One side rib of a lift's upright cheek also has to hold a trailing cable; 20 a year, dry indoor use.

Take heights from the top of the cheek's foot and depths outward from the cheek's inner edge. The foot is 102 deep. A cap at height 606 is 42 deep. The web, 12 thick, is welded to the rib at depth 24 to 36 over the full height. A matching rib stands on the web's other side.

The two ribs together carry a bending moment of 160 N m up to height 448, where the lift's lower guide block can stand. Above that it fades to nothing at 567.

The cable bundle is 34 thick and runs up beside the outer edge between heights of about 100 and 300. Two bought clamps hold it. Each is 25 wide, with an M6 bolt 40 from the bundle's middle and a round band 43 across. The cart can pull on the bundle with 400 N.

A flat profile with two holes is a laser job, and 5052 plate welds to the rest of the cheek. It is 6 mm thick.

The outline runs straight from 102 deep at the foot to 42 at the cap, so depth is spent where the moment lasts. The section to check is at height 448, where the rib is still 58 deep. Two ribs alone have 2 × 6 × 58² / 6 = 6,700 mm³, which gives 24 MPa.

The clamp bolts follow the slanted edge, 150 and 240 mm up from the foot's corner, so the bundle runs parallel to it. They sit 14 mm inside the edge. The clamp's band begins 18.5 mm from its bolt, so it passes the edge with 4.5 mm to spare. The holes are 6.6 mm. If one bolt took the whole 400 N, it would press on the plate with 400 / (6 × 6) = 11 MPa.

The model, in build123d:

```python
"""Clamp rib, drawn flat: x is the depth from the cheek's inner edge plus 148, y the height over its foot plus 257."""

import math
from types import SimpleNamespace as Sizes
from build123d import *

CLEAR = {3: 3.4, 4: 4.5, 5: 5.5, 6: 6.6, 8: 9, 12: 13.5}
BUNDLE_CLAMP = Sizes(w=25, t=2, bore=39, liner=3, ear=12, reach=40, inset=14, along=(240, 150))
DECK = Sizes(x=(-245, 215), y=(-295, 285), z=215, t=15)
DECK_Z = DECK.z + DECK.t
SOLE = Sizes(x=(-72, 153), t=15, screws=[(-52, -118), (-52, 118), (130, -265), (130, -110), (130, 110), (130, 255)])
SOLE_Z = DECK_Z + SOLE.t
CHEEK = Sizes(w=120, rib=6, inner=148, outer=(250, 190), web=(172, 12), foot=12, cap=14, top=877, bolts=[(x, y) for x in (-36, 36) for y in (203, 235)])
RAIL_TOP = CHEEK.top - CHEEK.cap
CHEEK_Z = SOLE_Z + CHEEK.foot


def cheek_rib_outline():
    with BuildSketch() as sketch:
        Polygon((CHEEK.inner, CHEEK_Z), (CHEEK.outer[0], CHEEK_Z), (CHEEK.outer[1], RAIL_TOP), (CHEEK.inner, RAIL_TOP), align=None)
    return sketch.sketch


def bundle_clamp_places():
    """The bolts on the rib's outline, each with its x square to the slanted edge."""
    lean = math.degrees(math.atan2(CHEEK.outer[0] - CHEEK.outer[1], RAIL_TOP - CHEEK_Z))
    return [Pos(CHEEK.outer[0], CHEEK_Z) * Rot(0, 0, lean) * Pos(-BUNDLE_CLAMP.inset, along) for along in BUNDLE_CLAMP.along]


def clamp_rib_outline():
    with BuildSketch() as sketch:
        add(cheek_rib_outline())
        with Locations(*bundle_clamp_places()):
            Circle(CLEAR[6] / 2, mode=Mode.SUBTRACT)
    return sketch.sketch


outline = clamp_rib_outline()
t = CHEEK.rib

with BuildPart() as piece:
    extrude(outline, t, dir=(0, 0, 1))

result = piece.part
```
